An eye shield on a bench grinder hangs from an arm that stands upright against the wheel guard. Heights count from the shaft's centre: an M5 stud at 68 mm clamps the arm, together with a spark deflector, under a knob; a cast peg of about 5 mm stands at 80; and at 130 the shield pivots on an M5 carriage bolt, whose 5 mm square neck reaches 2.1 mm into the arm and must not turn when the shield swings. A hand may push the shield sideways with 10 N at 133 mm from the pivot, in any position. Both sides of the grinder need one, which makes 40,000 a year.

With the shield swung straight up, the push acts 133 + 62 = 195 mm above the clamping stud and bends the arm with 1.95 Nm. The weakest section is at the stud's hole: (16 - 5.5) x 3² / 6 = 15.8 mm³, so 124 MPa. S355 strip carries that more than twice over.

The arm is a flat bar, 16 x 3 mm with round ends, zinc plated. Being flat and symmetrical, it fits either side of the grinder, and one compound die pierces and blanks it in a stroke.

Stud and peg pass through 5.5 mm holes; two points keep the arm upright with one knob. The pivot has a 5.5 mm square hole that keys the bolt's neck. At 3 mm the arm is 0.9 thicker than the neck reaches, so the knob's washer bears on the arm and not on the bolt.

The bar runs from 42 to 139 mm, which leaves 6 mm of metal above the square hole.

The model, in OpenSCAD:

```openscad
// Shield arm.

$fn = 96;

clear_5 = 5.5;                  // M5 clearance hole
square_hole = 5.5;
arm_w = 16;
arm_t = 3;
arm_foot = 42;
arm_top = 139;
clamp_z = 68;
peg_z = 80;
pivot_z = 130;
arm_hole = clear_5;
eps = 0.01;

module square_hole() {
    translate([0, pivot_z])
        offset(r = 0.5)
            offset(delta = -0.5)
                square(square_hole, center = true);
}

module arm() {
    difference() {
        linear_extrude(arm_t)
            hull()
                for (y = [arm_foot + arm_w / 2, arm_top - arm_w / 2])
                    translate([0, y])
                        circle(d = arm_w);

        for (y = [clamp_z, peg_z])
            translate([0, y, -eps])
                cylinder(d = arm_hole, h = arm_t + 2 * eps);

        translate([0, 0, -eps])
            linear_extrude(arm_t + 2 * eps)
                square_hole();
    }
}

arm();
```
